This is the upright outer wall of a guided vehicle's body, 716 × 452 mm in plan with 65 mm corners and bowed ends, reaching up to 345 mm above the floor and down to a cover, along a line that steps from 219 mm in front to 103 mm behind between x = −8 and 138 (x rearward from the centre). Through the rear a battery slides out, 208 mm wide and from 128 to 298 mm high, past a door with M4 screws at y = ±114, 144 and 300 mm high; four 22 mm panel units sit at y = ±146, 190 and 305 mm high; stop buttons in welded cups, 57 mm inside, sit at x = 222 on both sides, 206 mm high. Lights shine round all four corners at 256 mm, a docking sensor looks out in front at 293 mm with M3 screws at y = ±10, 260 mm high, and 100 walls are needed a year.

Many openings and modest numbers suit a flat laser-cut strip, rolled to the plan and welded shut. DC01 rolls well, and 1.5 mm is enough for a wall closed into a ring.

The weld lies on the straight right side at x = −120, clear of every opening. The lower edge follows the step 0.5 mm above its nominal line, and the cover's edge 0.5 mm below it, which leaves 1 mm of height between them, or 0.8 mm square to the slope.

The battery doorway is 212 × 192 mm, from 126 to 318 mm high. That gives 2 mm beside the battery and 2 mm under it. The door's four screws get 5.4 mm holes for clinch nuts, since the sheet is too thin to tap.

The panel units' holes are 22.3 mm with a 3.2 mm notch that keeps a unit from turning. The light windows are 16 mm high and run round each corner, ending on the flat just before the bow starts. The sensor looks through a 30 × 10 mm slot.

CAD program (build123d, mm):

```python
"""Shell wall."""

from math import asin, cos, radians, sin
from build123d import *

THIN = 1.5
SEAM_GAP, SEAM_AT = 0.1, -120  # where a rolled ring is welded shut
CLEAR = {3: 3.4, 4: 4.5, 5: 5.5, 6: 6.6, 8: 9}
CLINCH = {3: (4.2, 6.3, 1.5), 4: (5.4, 7.9, 2), 6: (8.7, 11, 4)}  # self-clinching nuts: hole, body and height
CLINCH_HOLE = {m: sizes[0] for m, sizes in CLINCH.items()}
EDGE_BREAK, SHORT_EDGE = 0.2, 15  # the large sheets that a hand meets are brushed to this chamfer before welding and coating, but for short edges in notches
BOTH = (-1, 1)
BODY = (358, 226, 65)  # half length, half width, corner radius
BOW_ANGLE, BOW_FLAT = 12, 12  # half the sweep of a bowed end; the flat between bow and corner
SEAM_FRONT_Z, SEAM_REAR_Z, SEAM_X = 219, 103, (-8, 138)
SHELL_TOP = 345
LIGHT_Z, LIGHT_H, LIGHT_TAIL = 256, 16, 12  # the window of a corner light
WINDOW_SHORT = 0.5  # the window ends on the flat, just short of where the bow is rolled
BUTTON_X = 222
BUTTON_Z = 206
CUP_D = 60
BUTTON_HOLE = 22.3
NOTCH_W, NOTCH_TOP = 3.2, 24.1 - BUTTON_HOLE / 2  # the key notch of a 22 mm cut-out (IEC 60947-5-1)
SWITCH_Y = 146
SWITCH_Z = 305
RESCUE_Z = 190  # brake release and charging socket, under the main switch and the start button
DOORWAY = (212, 192, 8)
DOOR_Z = 222
DOOR_SCREW = (114, 78)
DOCK_SLOT_Z, DOCK_SLOT, DOCK_SCREW_Z, DOCK_SCREW_Y = 293, (30, 10), 260, 10


def bow_radius(size):
    half_l, half_w, corner = size
    a = radians(BOW_ANGLE)
    return (half_w - BOW_FLAT * cos(a) - corner * (1 - sin(a))) / sin(a)


def corner_centre(size):
    half_l, half_w, corner = size
    a, bow = radians(BOW_ANGLE), bow_radius(size)
    return half_l - bow * (1 - cos(a)) - BOW_FLAT * sin(a) - corner * cos(a), half_w - corner


def plan(size, inset=0):
    """A plan with straight sides, round corners and bowed ends."""
    (half_l, half_w, corner), r = size, bow_radius(size)
    with BuildSketch() as outline:
        with BuildLine():
            bow = ThreePointArc(*[(half_l - r + (r - inset) * cos(a), (r - inset) * sin(a)) for a in (-radians(BOW_ANGLE), 0, radians(BOW_ANGLE))])
            turn = CenterArc(corner_centre(size), corner - inset, BOW_ANGLE, 90 - BOW_ANGLE)
            flat = Line(bow @ 1, turn @ 0)
            mirror([turn, flat], Plane.XZ)
            mirror(about=Plane.YZ)
            for side in BOTH:
                Line((-corner_centre(size)[0], side * (half_w - inset)), (corner_centre(size)[0], side * (half_w - inset)))
        make_face()
    return outline.sketch


def band(size, inset, t, gap=SEAM_GAP):
    """The section of a ring that is rolled to that plan; its seam lies on the right side."""
    with BuildSketch() as ring:
        add(plan(size, inset))
        add(plan(size, inset + t), mode=Mode.SUBTRACT)
        with Locations((SEAM_AT, size[1])):
            Rectangle(gap, 20, mode=Mode.SUBTRACT)
    return ring.sketch


def beyond_seam(shift, way):
    """All that lies above (way 1) or below (way -1) the stepped seam of skirt and shell, seen from the side."""
    far = 2 * BODY[0]
    with BuildSketch(Plane.XZ) as side:
        with BuildLine():
            Polyline((-far, SEAM_FRONT_Z + shift), (SEAM_X[0], SEAM_FRONT_Z + shift), (SEAM_X[1], SEAM_REAR_Z + shift),
                     (far, SEAM_REAR_Z + shift), (far, way * far), (-far, way * far), close=True)
        make_face()
    return side.sketch


def on_bow(end, y, z, inset=0):
    """A place on the front (end -1) or rear bow of the body, its z axis pointing outward and its y axis up."""
    r = bow_radius(BODY)
    a = asin(y / r)
    return Location(Plane((end * (BODY[0] - r + (r - inset) * cos(a)), (r - inset) * sin(a), z), x_dir=(-sin(a), end * cos(a), 0), z_dir=(end * cos(a), sin(a), 0)))


def on_side(side, x, z, y):
    """A place on a left (side -1) or right wall, its z axis pointing outward and its y axis up."""
    return Location(Plane((x, side * y, z), x_dir=(-side, 0, 0), z_dir=(0, side, 0)))


def on_end(end, y, z, x):
    """A place on a front (end -1) or rear wall, its z axis pointing outward and its y axis up."""
    return Location(Plane((end * x, y, z), x_dir=(0, end, 0), z_dir=(end, 0, 0)))


def door_places(inset):
    return [on_bow(1, s * DOOR_SCREW[0], DOOR_Z + j * DOOR_SCREW[1], inset) for s in BOTH for j in BOTH]


def drill(places, d, depth=12):
    """Holes through the wall at each place."""
    with Locations(*places):
        Cylinder(d / 2, depth, mode=Mode.SUBTRACT)


def keyed_hole(places):
    """The cut-outs for 22 mm panel units, with the notch on top."""
    drill(places, BUTTON_HOLE)
    with Locations(*places):
        Box(NOTCH_W, NOTCH_TOP, 12, align=(Align.CENTER, Align.MIN, Align.CENTER), mode=Mode.SUBTRACT)


def break_edges(sheet, t, size, seam=None):
    """Breaks the cut edges on both skins of a sheet piece. A butt weld in the plane seam stays square, and so do the holes that follow."""
    if size:
        skins = [face for face in sheet.faces() if 2 * face.area / sum(edge.length for edge in face.edges()) > 1.2 * t]
        edges = [edge for face in skins for edge in face.edges() if not seam or abs(seam.to_local_coords(edge.center()).Z) > SEAM_GAP]
        chamfer([edge for edge in edges if edges.count(edge) == 1 and edge.length > SHORT_EDGE], size)


def light_sector(inset, t, more=0):
    """The plan of a strip that wraps the rear right corner, about that corner's centre."""
    r, tail = BODY[2] - inset, LIGHT_TAIL + more
    with BuildSketch() as strip:
        with BuildLine():
            ends = []
            for radius in (r, r - t):
                arc = CenterArc((0, 0), radius, BOW_ANGLE, 90 - BOW_ANGLE)
                ends.append((PolarLine(arc @ 0, tail, BOW_ANGLE - 90) @ 1, PolarLine(arc @ 1, tail, 180) @ 1))
            for outer, inner in zip(*ends):
                Line(outer, inner)
        make_face()
    return strip.sketch


CORNER_X, CORNER_Y = corner_centre(BODY)
CORNERS = [Rot(0, 0, turn) * Pos(0, 0, LIGHT_Z) * Rot(flip, 0, 0) for turn in (0, 180) for flip in (0, 180)]
LIGHTS = [p * Pos(CORNER_X, CORNER_Y) for p in CORNERS]
edge_break = EDGE_BREAK

with BuildPart() as wall:
    extrude(band(BODY, 0, THIN), SHELL_TOP, dir=(0, 0, 1))
    extrude(beyond_seam(0.5, -1), 2 * BODY[1], both=True, mode=Mode.SUBTRACT)
    for place in LIGHTS:
        extrude(place * light_sector(-3, 8, -WINDOW_SHORT), LIGHT_H / 2, both=True, mode=Mode.SUBTRACT)
    with BuildSketch(Plane.YZ.offset(-BODY[0])):
        with Locations((0, DOCK_SLOT_Z)):
            RectangleRounded(*DOCK_SLOT, 2)
    extrude(amount=10, both=True, mode=Mode.SUBTRACT)
    with BuildSketch(Plane.YZ.offset(BODY[0])):
        with Locations((0, DOOR_Z)):
            RectangleRounded(*DOORWAY)
    extrude(amount=20, both=True, mode=Mode.SUBTRACT)
    drill([on_side(s, BUTTON_X, BUTTON_Z, BODY[1]) for s in BOTH], CUP_D - 2 * THIN)
    break_edges(wall, THIN, edge_break, Plane.YZ.offset(SEAM_AT))
    drill([on_end(-1, s * DOCK_SCREW_Y, DOCK_SCREW_Z, BODY[0]) for s in BOTH], CLEAR[3])
    keyed_hole([on_bow(1, s * SWITCH_Y, z) for s in BOTH for z in (SWITCH_Z, RESCUE_Z)])
    drill(door_places(0), CLINCH_HOLE[4])

result = wall.part
```
